A small motor lies in a plastic case that is split along the motor's axis. Something must keep it from turning or sliding there. Two are needed per robot, 120,000 a year.

- Datum: motor axis at its front face.
- Motor: 24.4 mm across, with a centre boss 6.2 mm across and 1.8 mm high, and two M3 threads 17 mm apart, 3.6 mm deep, on a line parallel to the case's joint.
- Case: one notch on each side of the motor, open at the joint, 4.2 mm deep and reaching 15.1 mm from the axis. At its floor it is 1.5 mm wide along the axis, starting 0.15 mm behind the motor's face. The other half has no notches; its bore, 24.4 mm across, runs on past the plate.
- Room in front of the motor's face: 4.5 mm, screw heads included.
- Motor torque: up to 15 mN m, both ways.
- Surroundings: grease and some damp.

The load is small: 15 mN m across ears about 27 mm apart is under 0.6 N on each. What counts is a flat, cheap piece that drops into place, so I stamp it from 1.2 mm galvanised DX51D. At 120,000 a year a compound die pays, and it cuts holes and outline in one stroke, true to each other.

The body is a 24 mm disc, just inside the motor's outline. Two ears widen it to 29.2 mm. They are 4 mm high and lie wholly on one side of the axis, 0.1 mm below the joint, so that the other half of the case can close over them. The two inner corners beside the joint have fillets of only 0.3 mm, which leave the edge of that half's bore 0.08 mm clear. With 0.8 mm, as at the other corners, they would rise past the joint and foul that edge by 0.15 mm.

A 6.3 mm hole clears the motor's boss, and two 3.2 mm holes take M3 x 4 screws. Through 1.2 mm of steel these reach 2.8 mm into the threads and do not bottom. In the notch the plate has 0.3 mm of play along the axis.

The model, in CadQuery:

```python
"""Motor plate."""

import cadquery as cq

CLEARANCE = 3.2
MOTOR_D = 24.4
MOTOR_BOSS = 6.2
MOTOR_HOLES = 17
MOTOR_PLATE_T = 1.2
MOTOR_EAR = (29.2, 4)
CASE_GAP = 0.1

span, high = MOTOR_EAR
plate = (
    cq.Workplane("XY")
    .circle(MOTOR_D / 2 - 0.2)
    .extrude(MOTOR_PLATE_T)
    .moveTo(-CASE_GAP - high / 2, 0)
    .rect(high, span)
    .extrude(MOTOR_PLATE_T)
)
plate = (
    plate.edges("|Z")
    .filter(lambda e: e.Center().x < -1 or abs(e.Center().y) > MOTOR_D / 2)
    .fillet(0.8)
)
plate = (
    plate.edges("|Z")
    .filter(lambda e: -1 < e.Center().x < 0 and abs(e.Center().y) < MOTOR_D / 2)
    .fillet(0.3)  # inner corners beside the joint, clear of the other half's bore
)
plate = (
    plate.faces(">Z")
    .workplane(origin=(0, 0, 0))
    .hole(MOTOR_BOSS + 0.1)
    .pushPoints([(0, -MOTOR_HOLES / 2), (0, MOTOR_HOLES / 2)])
    .hole(CLEARANCE)
)

result = plate
```
